Between the encoder cover of a servo motor and the small cable box screwed on top of it, this piece has to keep out dust and water jets at about 90 °C, in 60,000 motors a year. It lies in a pocket of 15.7 x 8.4 mm, 1.7 mm deep, with 1.5 mm corners; a lip on the box, 15.4 x 8.1 mm outside and 1 mm wide, enters the pocket by 0.5 mm and presses on it, and the 13.4 x 6.1 mm inside the lip must stay open for wires. Three M2 screws pull the box down until it sits on the cover.

At 90 °C nitrile rubber is good enough and cheaper than fluororubber, so the gasket is pressed in NBR.

Its outline follows the lip, 15.4 x 8.1 mm outside and 13.4 x 6.1 mm inside. That leaves about 0.15 mm to the pocket's wall all round, so it drops in easily and has somewhere to bulge.

With the box seated, 1.2 mm of depth remains under the lip. I make the gasket 1.5 mm thick, which gives 20 % squeeze, set by the hard stop and not by the screws' torque. Chamfers of 0.3 mm on both top edges leave a ridge about 0.4 mm wide. The ridge takes the first pressure, so it seals without much force from three small screws.

CAD program (build123d, mm):

```python
"""Encoder gasket."""

from build123d import *

SEAT = (15.7, 8.4)
LIP_WALL = 1
GASKET_T = 1.5
LIP = (SEAT[0] - 0.3, SEAT[1] - 0.3)
LIP_ROOM = (LIP[0] - 2 * LIP_WALL, LIP[1] - 2 * LIP_WALL)
outside = LIP
inside = LIP_ROOM
corner = 1.4

with BuildPart() as frame:
    with BuildSketch():
        RectangleRounded(*outside, corner)
        RectangleRounded(*inside, 0.8, mode=Mode.SUBTRACT)
    extrude(amount=GASKET_T)
    chamfer(frame.faces().sort_by(Axis.Z)[-1].edges(), 0.3)

result = frame.part
```
